- Supports the seam across the middle of a CNC router's table, where the front and rear panels meet.
- Datum: the seam's line, and the bench top.
- Four panels, two in front of the seam and two behind, rest on it at 20 mm height. Their M5 screws come down 10 mm in front of and 10 mm behind the seam, at 27.5 and 447.5 mm each side of the table's middle: eight in all. They reach 5 mm below its top, into M5 slot nuts of the 20 series.
- It fits between side members 955 mm apart. Through each come two M5 screws, also 10 mm each side of the seam and 10 mm above the bench, reaching 11 mm past the inner face.
- The bench lies under it. The cutter presses with 50 N.
- 500 a year.

Panels end over this member from the front and from the rear, and each side needs its own row of screws. A single-slot bar 20 wide would have its slot exactly under the seam, where no panel can be screwed. I therefore use a slotted 6063-T6 extrusion 40 wide and 20 high, whose two top slots lie 10 mm each side of the seam, under the two rows.

The same 20 mm spacing puts its two cores in line with the screws from the side members. Both are tapped M5, 16 deep, at each end. Two screws an end also stop the member from turning.

One wide piece is better here than two narrow ones side by side, because all four panels' edges then lie on one face with no step. It is sawn to 955 mm and lies flat on the bench, so bending doesn't decide its height.

The model, in CadQuery:

```python
"""Middle member, about its own middle: its length runs along z, x goes across the seam, and y points up from the bench, which lies at y = -10."""

import cadquery as cq

CORE = {2: 1.6, 3: 2.5, 4: 3.3, 5: 4.2, 6: 5.0}
CELL, CELL_R = 20, 1.5
MOUTH, THROAT, LIP = 9.2, 6.2, 1.8
POCKET_W, SLOT_FLOOR, SLOT_DEPTH = 11, 6, 6
END_THREAD = 16
RAIL_X = 487.5
CROSS_L = 2 * RAIL_X - CELL

cols = 2
rows = 1
length = CROSS_L

# The section: a slot in each outer face of a cell, a core in its middle, voids between cells.
face, core = CELL / 2, CELL / 2 - SLOT_DEPTH
knee = core + (POCKET_W - SLOT_FLOOR) / 2
slot = [
    (MOUTH / 2, face),
    (THROAT / 2, face - (MOUTH - THROAT) / 2),
    (THROAT / 2, face - LIP),
    (POCKET_W / 2, face - LIP),
    (POCKET_W / 2, knee),
    (SLOT_FLOOR / 2, core),
]
wall = POCKET_W / 2 + LIP
quarter = [
    (face - core, SLOT_FLOOR / 2),
    (face - wall, wall - core + SLOT_FLOOR / 2),
    (face - wall, face - LIP),
]
half = [*quarter, *[(-x, y) for x, y in quarter[::-1]]]
middles = [(-CELL / 2, 0), (CELL / 2, 0)]

result = cq.Workplane("XY").box(cols * CELL, rows * CELL, length).edges("|Z").fillet(CELL_R)

slot_cutter = (
    cq.Workplane("XY")
    .polyline([*slot, *[(-a, b) for a, b in slot[::-1]]])
    .close()
    .extrude(length / 2, both=True)
)
for (x, y), turns in zip(middles, [(0, 90, 180), (0, 180, 270)]):
    for turn in turns:
        result = result.cut(slot_cutter.rotate((0, 0, 0), (0, 0, 1), turn).translate((x, y, 0)))

void = (
    cq.Workplane("XY")
    .polyline([*half, *[(-a, -b) for a, b in half]])
    .close()
    .extrude(length / 2, both=True)
)
cores = cq.Workplane("XY").pushPoints(middles).circle(CORE[5] / 2).extrude(length / 2, both=True)
result = result.cut(void).cut(cores)

# Flat-bottomed holes, one in each end of each core.
bores = cq.Workplane("XY", origin=(0, 0, length / 2)).pushPoints(middles).circle(5 / 2).extrude(-END_THREAD)
result = result.cut(bores).cut(bores.mirror("XY"))
```
